For the claw of a small robot arm we need the moving jaw. It opens by 90° and holds stones of 0.5 kg against a fixed scoop.

Take the pivot as datum, with x toward the tip and z down. The jaw turns with an 8 mm square shaft along the pivot, which drives it on both sides of a gear housing. The housing is 21 mm wide. It has a radius of 16 round the pivot and a flat front at x = 16 that reaches down to z = 31.5. The jaw opens upward. When shut, its tip should just meet the scoop's upper face, which runs from (27, 39.5) to (43, 37.4) and is 27.4 mm wide. The shaft has room for 27.4 mm between its head and its clip.

The drive's peak is 6 N m. Dust and grit get everywhere. Two a year.

The jaw is a fork behind and a hooked finger in front. The slot between its lugs is 21.4 mm wide, 0.2 clear of the housing on each side, and ends at x = 18.5, which leaves 2.5 mm before the housing's flat front. The shaft's 27.4 mm then give lugs of 3 mm.

Each lug has an 8 mm square hole, so both sides drive and the finger doesn't twist. The edges of the square press on these thin lugs with roughly 55 MPa at 6 N m, which is why I use 7075 and not a softer aluminium.

The finger arches forward and down, so a stone has room between it and the scoop. The tip is 2 mm thick and stops about 0.1 mm above the scoop's face when shut. The arch is about 6 mm thick, and the 105 N that the peak torque puts on the tip bend it with about 13 MPa.

It is milled as one profile, 27.4 wide, then slotted.

CAD program (FreeCAD, mm):

```python
"""Upper jaw."""

import math
import FreeCAD as App
import Part
from FreeCAD import Vector

GAP = 0.2
SMALL_WIDTH = 21
SMALL_SQUARE = 8
FORK_THROAT = 18.5
FORK_LUG = 3
FORK_W = SMALL_WIDTH + 2 * (GAP + FORK_LUG)


def outline(*corners, y=0):
    """A polygon through corners (x, z) or (x, z, radius)."""
    points = [Vector(c[0], y, c[1]) for c in corners]
    edges = []
    ends = []
    for i, corner in enumerate(corners):
        p = points[i]
        if len(corner) == 2:
            ends.append((p, p))
            continue
        radius = corner[2]
        before = (points[i - 1] - p).normalize()
        after = (points[(i + 1) % len(points)] - p).normalize()
        half = before.getAngle(after) / 2
        setback = radius / math.tan(half)
        middle = p + (before + after).normalize() * (radius / math.sin(half) - radius)
        ends.append((p + before * setback, p + after * setback))
        edges.append((i, Part.Arc(ends[i][0], middle, ends[i][1]).toShape()))
    arcs = dict(edges)
    edges = []
    for i in range(len(corners)):
        edges.append(Part.LineSegment(ends[i - 1][1], ends[i][0]).toShape())
        if i in arcs:
            edges.append(arcs[i])
    return Part.Face(Part.Wire(edges))


def block(xs, ys, zs):
    return Part.makeBox(xs[1] - xs[0], ys[1] - ys[0], zs[1] - zs[0], Vector(xs[0], ys[0], zs[0]))


def across(width):
    return -width / 2, width / 2


def with_fork(blank):
    """Two lugs that straddle the gear housing and are driven by its shaft."""
    throat = block((-30, FORK_THROAT), across(SMALL_WIDTH + 2 * GAP), (-40, 40))
    shaft = block(across(SMALL_SQUARE), (-FORK_W, FORK_W), across(SMALL_SQUARE))
    return blank.cut(throat).cut(shaft).removeSplitter()


shape = outline((-11, 9, 6), (-13, -9, 8), (22, -16, 5), (46, 10, 10), (48, 26, 8), (43.4, 37.2), (41.4, 37.5), (41, 17, 8), (28, 3, 6), (18, 11), y=-FORK_W / 2)
part = shape.extrude(Vector(0, FORK_W, 0))

result = with_fork(part)
Part.show(result)
```
